This lid closes a toy's battery case and also latches the case in the toy. Origin mid-body; y toward the nose, z up, mm.

The case is 23.2 wide inside, y -22.2 to 15.4, rim z -9.15. Its side walls have slots 3.5 wide at y -13 and 6.5, with upper edges at z -14.55. At the tail, two cheeks 8.8 apart leave room for a thumb; between them the end wall is cut down to z -11.55. The front wall is open over the socket, 5.1 wide at the rim. Ribs inside the case, with their tops at z -10.15, carry the lid.

The cell's top, 20 wide, is at z -10.8. It may swell 0.65 in the middle; its rounded edges don't. The socket's nose, 4.4 wide, has its top at z -10.8 and its front at y 16.2; it must not lift.

The case slides in toward the nose, under the toy's tail wall. That wall's lower edge is at z -9 and its inner face at y -22.8. The latch must click in by itself, release by thumb and hold in a crash. The cell needs air. 100,000 a year.

One piece must close, clip and latch, so it needs a plastic that springs but stays stiff: ABS, moulded with a straight pull.

The plate is 1 mm thick, its top flush with the rim, with six vent slots. Four legs, 3 mm wide at their barbs, snap into the case's slots; their barbs bend them by about 0.4 mm, once, at assembly. The legs are 0.6 mm thick and 4.45 mm long to the barb, so they are strained by 1.5 x 0.6 x 0.38 / 4.45² = 1.7 %, below ABS's yield of 2 to 2.5 %. Legs 1.15 mm thick would be strained by 3.3 %, and might stay bent or crack.

The mould's upper half forms the barbs' tops and draws straight up along the legs' outer faces. If these leaned in by only 0.08 mm from the plate to the barb, they would trap it. So over each leg this face, with the plate's edge, leans 1° the other way, from 11.4 mm off the lid's middle at the top to 11.5 mm at the barb; the barb's tip is at 11.92 mm. The leg's inner face leans alike, and the lower half draws off it.

The latch is a tongue cut from the plate, 13 mm wide, rooted at y -15.5. Its catch stands 0.75 mm high, 0.1 mm inside the tail wall, and overlaps it by 0.6 mm. Its front slopes, so it dips by itself on the way in. The wall bears on the front edge of the catch's crest, 6.8 mm from the root. Bending 0.6 mm over 6.8 mm strains the root by 1.5 x 1 x 0.6 / 6.8² = 1.9 %, which is just below ABS's yield; its life is to be tested. An 8.2 mm wide end passes between the cheeks and carries two raised blocks for the thumbnail.

Low ribs hold the cell only over its rounded edges, so its middle can swell. A nose at the front keeps the socket down.

The model, in build123d:

```python
"""Battery lid."""

import functools
import math
from build123d import *

WALL, DRAFT, PLAY = 1.0, 1.5, 0.05
SHUT_OFF = 3
VESTIGE = 0.6
BODY_L = 46.6
BODY_Y = -0.5
SKIRT_Z = -9
TAIL_Y = BODY_Y - BODY_L / 2
FRAME_TOP = SKIRT_Z - PLAY
BELLY_Z = -19.3
BELLY_T = 1.1
FRAME_Y = (-21.9, 21.7)
VENT_SIZE, VENT_PITCH = (7, 2), (10, 6)
PACK_W = 24.8
PACK_Y = (FRAME_Y[0] - 0.1, 16.2)
PACK_Z = (BELLY_Z + BELLY_T + 0.1, FRAME_TOP - 0.1)
PACK_WALL = 0.8
END_Y = (-23.1, -24.8)
THUMB_X = (1.9, 4)
THUMB_Y = (-25.5, -24.6)
THUMB_Z = (-10.6, -8.65)
TONGUE_W = 13
THUMB_W = 8.2
TONGUE_ROOT = -15.5
TONGUE_SLIT = 1
CATCH_W = 6
CATCH_H = 0.75
LID_LEG_YS, LID_LEG_W, LID_LEG_T, LID_LEG_Z, LID_BARB = (-13, 6.5), 3, 0.6, (-15.8, -14.6), 0.425
LID_LEG_X = 11.4  # the plate's edge over a leg, at its top
CELL_SIZE = (20, 32.5, 6.5)
JACK_SIZE = (6.4, 3.8, 4)
JACK_Z = -12.8


def lean(height, angle=DRAFT):
    return height * math.tan(math.radians(angle))


def span(u0, u1, v0, v1, mode=Mode.ADD):
    """A rectangle between its edges, in the open sketch."""
    with Locations(((u0 + u1) / 2, (v0 + v1) / 2)):
        Rectangle(abs(u1 - u0), abs(v1 - v0), mode=mode)


def bar(x0, x1, y0, y1, z0, z1, mode=Mode.ADD):
    """A box between its faces, in the open part."""
    with Locations(((x0 + x1) / 2, (y0 + y1) / 2, (z0 + z1) / 2)):
        Box(abs(x1 - x0), abs(y1 - y0), abs(z1 - z0), mode=mode)


def wedge(x0, x1, y0, y1, z0, z1, angle=DRAFT):
    """A drafted box: x0 to x1 and y0 to y1 at z0, narrowing toward z1."""
    less = 2 * lean(abs(z1 - z0), angle)
    with BuildPart() as box:
        for z, shrink in ((z0, 0), (z1, less)):
            with BuildSketch(Plane.XY.offset(z)), Locations(((x0 + x1) / 2, (y0 + y1) / 2)):
                Rectangle(abs(x1 - x0) - shrink, abs(y1 - y0) - shrink)
        loft(ruled=True)
    return box.part


PACK_FLOOR, LID_Z = PACK_Z[0] + PACK_WALL, PACK_Z[1] - WALL  # a tenth of its thickness is left over the cell, for its tolerance and swelling
PACK_ROOM = (PACK_W / 2 - PACK_WALL, END_Y[0] + PACK_WALL + 0.1, PACK_Y[1] - PACK_WALL)  # half width, rear, front


def leg_taper(x0, x1, y, low):
    """The width of the lid's leg at y, which narrows from its root down to low."""
    half = LID_LEG_W / 2 + lean(LID_Z - LID_LEG_Z[1], SHUT_OFF)
    return wedge(x0, x1, y - half, y + half, LID_Z, low, SHUT_OFF)


def leg_recess(side, y):
    """The recess in the plate's edge over a leg. It leans with the leg's outer face, so that the mould half that forms the barb's top draws upward."""
    half = LID_LEG_W / 2 + 0.5
    return wedge(side * LID_LEG_X, side * PACK_W, y - half, y + half, PACK_Z[1], LID_LEG_Z[1], 1)


def lid_leg(side, y):
    """A snap leg with its barb. Both its faces lean out toward the barb: the mould's upper half draws off the outer one, the lower half off the inner one."""
    (end, barb), edge = LID_LEG_Z, LID_LEG_X + lean(WALL, 1)
    inner, slant = edge - LID_LEG_T, lean(LID_Z - barb, 1)
    outline = [(inner, LID_Z), (edge, LID_Z), (edge + slant, barb), (edge + slant + LID_BARB, barb), (edge + slant + LID_BARB, barb - 0.25), (LID_LEG_X - 0.05, end), (inner + lean(LID_Z - end, 1), end)]
    with BuildPart() as leg:
        with BuildSketch(Plane.XZ.offset(-y)):
            Polygon(*[(side * x, z) for x, z in outline][::-side], align=None)
        extrude(amount=LID_LEG_W, both=True)
        add(leg_taper(-PACK_W, PACK_W, y, end), mode=Mode.INTERSECT)
    return leg.part


@functools.cache
def make_battery_lid():
    """Vented lid that snaps into the case. Its tongue is the latch, whose catch stands inside the toy's tail wall."""
    half, rear, front = PACK_ROOM
    catch_y, edge = TAIL_Y + WALL + 0.1, half - PLAY
    with BuildPart() as lid:
        with BuildSketch(Plane.XY.offset(LID_Z)):
            span(-edge, edge, rear + PLAY, front - PLAY)
            span(-TONGUE_W / 2 - TONGUE_SLIT, TONGUE_W / 2 + TONGUE_SLIT, rear - 1, TONGUE_ROOT, Mode.SUBTRACT)
            span(-TONGUE_W / 2, TONGUE_W / 2, rear + PLAY, TONGUE_ROOT)
            span(-THUMB_W / 2, THUMB_W / 2, THUMB_Y[1], TONGUE_ROOT)
            with GridLocations(*VENT_PITCH, 2, 3):
                SlotOverall(VENT_SIZE[0] - 2, VENT_SIZE[1], mode=Mode.SUBTRACT)
        extrude(amount=WALL)
        rib = CELL_SIZE[0] / 2
        for side in (-1, 1):
            bar(side * THUMB_X[0], side * THUMB_X[1], *THUMB_Y, *THUMB_Z)  # stands proud, for the thumbnail to pull on
            bar(side * (rib - WALL), side * rib, LID_LEG_YS[0] + LID_LEG_W, LID_LEG_YS[1] - LID_LEG_W, PACK_FLOOR + CELL_SIZE[2], LID_Z)  # over the cell's round edge, which doesn't swell
            add([leg_recess(side, y) for y in LID_LEG_YS], mode=Mode.SUBTRACT)
            add([lid_leg(side, y) for y in LID_LEG_YS])
        with BuildSketch(Plane.YZ):
            Polygon((catch_y, PACK_Z[1]), (catch_y + 2, PACK_Z[1]), (catch_y + 0.4, PACK_Z[1] + CATCH_H), (catch_y, PACK_Z[1] + CATCH_H), align=None)
        extrude(amount=CATCH_W / 2, both=True)
        neck = JACK_SIZE[0] / 2 - WALL
        bar(-neck, neck, front - 1, PACK_Y[1] - VESTIGE, JACK_Z + JACK_SIZE[2] / 2, PACK_Z[1])  # holds the socket down; it ends short, for the gate lies on it
    return lid.part


result = make_battery_lid()
```
